On the back of an auger motor's gear case, the mains connections need an insulating body. Positions are (x, y) in mm from the output axis, with heights from a flat base plate that closes the body's underside. Two M3 x 8 screws with 5.6 mm heads hold it at (±21.5, 29) and need 4.5 mm of thread below a 1.5 mm plate. A set screw on the shaft sweeps a 7.3 mm radius round the axis and must stay reachable from the -y side. An earth terminal fills x from 26.5 to 34.5, y from 12.9 to 23. Inside go a capacitor of 26.5 x 8.5 x 17 mm, the sleeved motor leads from the -y side at x = 14.2, and three 6.3 x 0.8 mm tabs with 5 mm tails and 8 mm shoulders. Insulated receptacles, up to 10.5 x 6 mm, are pushed on from behind. Parts are live at up to 490 V; 60,000 a year.

Live joints must be shut in and must not feed a flame, so the body is moulded in flame-retardant glass-filled nylon. All openings can be drawn along one direction, so the mould needs no slides. Walls and wells have 0.6° of draft.

The body is 22 mm high with 1.5 mm walls. Beside the two outer wells, a straight outside would leave it solid, about 4 mm thick, 6.5 mm wide and 14.5 mm high, with sinks or voids and slower moulding. So the outside steps in from x = ±21.5 to ±18.8 beyond y = 20.4, from a height of 9 mm up, with the posts left whole; this leaves walls of 1.4 to 1.7 mm and still needs no slides. An arch of 8.2 mm radius clears the set screw by 0.9 mm and is open toward -y for the key. The capacitor has a pocket about 9 mm wide beside the arch.

Beyond it, three wells of 10.8 x 6.4 mm and 12 mm depth guide the receptacles. The tabs' shoulders rest on a floor 2.5 mm thick, and their tails pass through it to the joints below. Tabs sit 0.6 mm off centre to suit the receptacles' rolled sides.

The tabs stand between two 8.8 mm screw posts, only 5 mm off the screws' line, so pulling a receptacle hardly tips the block. Each screw head sits on a 2 mm floor deep in its post.

CAD program (FreeCAD, mm):

```python
"""Terminal block. The tabs stand between the posts, which take a receptacle's push; their screws take its pull."""

import math

import FreeCAD as App
import Part
from FreeCAD import Vector


def both_sides(half):
    return half + [(-x, y) for x, y in reversed(half)]


TOP = 29
EDGE_R = 0.5
SCREW_X = 21.5
POSTS = [(-SCREW_X, TOP), (SCREW_X, TOP)]
MOTOR_SCREW_HOLE = 3.4
BLOCK_W, BLOCK_TOP, BLOCK_STEP, BLOCK_BOTTOM, STEP_W, BLOCK_H = 43, 25.5, 12.5, 7, 35, 22
BLOCK_WALL, MOULD_DRAFT, POST_D, POST_H = 1.5, 0.6, 8.8, 13
POST_FLOOR = 2
POST_BORE = 6.2
ARCH_R, SOCKET_W, SOCKET_TOP = 8.2, 37.6, 28.2  # the arch clears the set screw
WELL_W, WELL_T, WELL_WALL, WELL_UNDER, WELL_FLOOR = 10.8, 6.4, 1.2, 7.5, 10  # for fully insulated receptacles
RELIEF_Y, RELIEF_Z = 20.4, 9  # the outside steps in beside the outer wells, so that no thick wall sinks
ENTRY_X = 14.2
ENTRY_W = 3.4
CAPACITOR = (26.5, 8.5, 17)
CAPACITOR_ROOM = CAPACITOR[1] + 0.8
CAPACITOR_Y = ARCH_R + BLOCK_WALL + CAPACITOR_ROOM / 2
WELLS = [(k * (WELL_W + WELL_WALL), CAPACITOR_Y + CAPACITOR_ROOM / 2 + WELL_WALL + WELL_T / 2) for k in (-1, 0, 1)]
TABS = [(x, y + 0.6) for x, y in WELLS]  # off centre, to leave room for a receptacle's rolls
TAB_T = 0.8
TAIL_W = 5


def cone(d, start, end, draft):
    """d across at start, narrowing toward end."""
    height = abs(end - start)
    end_r = d / 2 - height * math.tan(math.radians(draft))
    return Part.makeCone(d / 2, end_r, height, Vector(0, 0, start), Vector(0, 0, end - start))


def drafted(points, start, end):
    """A counterclockwise, right-angled outline with rounded corners at start, narrowing toward end."""
    sections = []
    for z, inset in ((start, 0), (end, abs(end - start) * math.tan(math.radians(MOULD_DRAFT)))):
        corners = [Vector(x, y, z) for x, y in points]
        arcs = []
        for i, corner in enumerate(corners):
            back = (corners[i - 1] - corner).normalize()
            ahead = (corners[(i + 1) % len(corners)] - corner).normalize()
            # the draft shrinks outer corners and widens inner ones, about the same centre
            r = EDGE_R - inset if ahead.cross(back).z > 0 else EDGE_R + inset
            centre = corner + (back + ahead) * EDGE_R
            arcs.append((centre - ahead * r, centre - (back + ahead) * (r / math.sqrt(2)), centre - back * r))
        edges = []
        for i, arc in enumerate(arcs):
            edges.append(Part.Arc(*arc).toShape())
            edges.append(Part.LineSegment(arc[2], arcs[(i + 1) % len(arcs)][0]).toShape())
        sections.append(Part.Wire(edges))
    return Part.makeLoft(sections, True, True)


def block_body(inset, high):
    half = [(STEP_W / 2, BLOCK_BOTTOM + inset), (STEP_W / 2, BLOCK_STEP + inset), (BLOCK_W / 2, BLOCK_STEP + inset), (BLOCK_W / 2, BLOCK_TOP - inset),
            (SOCKET_W / 2, BLOCK_TOP - inset), (SOCKET_W / 2, SOCKET_TOP - inset)]
    body = drafted(both_sides([(x - inset, y) for x, y in half]), 0, high)
    return body.cut(cone(2 * (ARCH_R + inset), 0, high, -MOULD_DRAFT))


def block_room():
    """Open toward the base: room for the joints, the capacitor's pocket and the leads' entry."""
    room = block_body(BLOCK_WALL, BLOCK_H - BLOCK_WALL)
    pocket_y = CAPACITOR_Y + CAPACITOR_ROOM / 2 - 0.15
    room = room.cut(drafted(both_sides([(BLOCK_W, pocket_y), (BLOCK_W, pocket_y + BLOCK_TOP)]), BLOCK_H, WELL_UNDER))
    r = ENTRY_W / 2
    y = BLOCK_BOTTOM - 1
    a, b = Vector(ENTRY_X - r, y, 0), Vector(ENTRY_X + r, y, 0)
    c, d = Vector(ENTRY_X + r, y, r), Vector(ENTRY_X - r, y, r)
    outline = Part.Wire([
        Part.LineSegment(a, b).toShape(),
        Part.LineSegment(b, c).toShape(),
        Part.Arc(c, Vector(ENTRY_X, y, 2 * r), d).toShape(),
        Part.LineSegment(d, a).toShape(),
    ])
    entry = Part.Face(outline).extrude(Vector(0, 2 * BLOCK_WALL, 0))
    return room.fuse(entry).removeSplitter()


posts = [cone(POST_D, 0, POST_H, MOULD_DRAFT).translated(Vector(x, y, 0)) for x, y in POSTS]
# ties each post into the body's corner
ties = [Part.makeCylinder(BLOCK_WALL / 2, POST_H, Vector(x, y, 0)) for x, y in both_sides([(SOCKET_W / 2, BLOCK_TOP)])]
body = block_body(0, BLOCK_H)
relief_x = SCREW_X - SOCKET_W / 2
relief = drafted(both_sides([(relief_x, RELIEF_Y), (relief_x, TOP)]), BLOCK_H, RELIEF_Z)
for x, y in POSTS:  # cut before the posts are added, which stay whole
    body = body.cut(relief.translated(Vector(x, 0, 0)))
block = body.multiFuse(posts + ties).removeSplitter()
block = block.cut(block_room())
for x, y in POSTS:
    block = block.cut(cone(POST_BORE, POST_H, POST_FLOOR, MOULD_DRAFT).translated(Vector(x, y, 0)))
    block = block.cut(Part.makeCylinder(MOTOR_SCREW_HOLE / 2, BLOCK_H, Vector(x, y, 0)))
well = drafted(both_sides([(WELL_W / 2, -WELL_T / 2), (WELL_W / 2, WELL_T / 2)]), BLOCK_H, WELL_FLOOR)
for x, y in WELLS:
    block = block.cut(well.translated(Vector(x, y, 0)))
for x, y in TABS:
    block = block.cut(Part.makeBox(TAIL_W, TAB_T, BLOCK_H, Vector(x - TAIL_W / 2, y - TAB_T / 2, 0)))

result = block
Part.show(result)
```
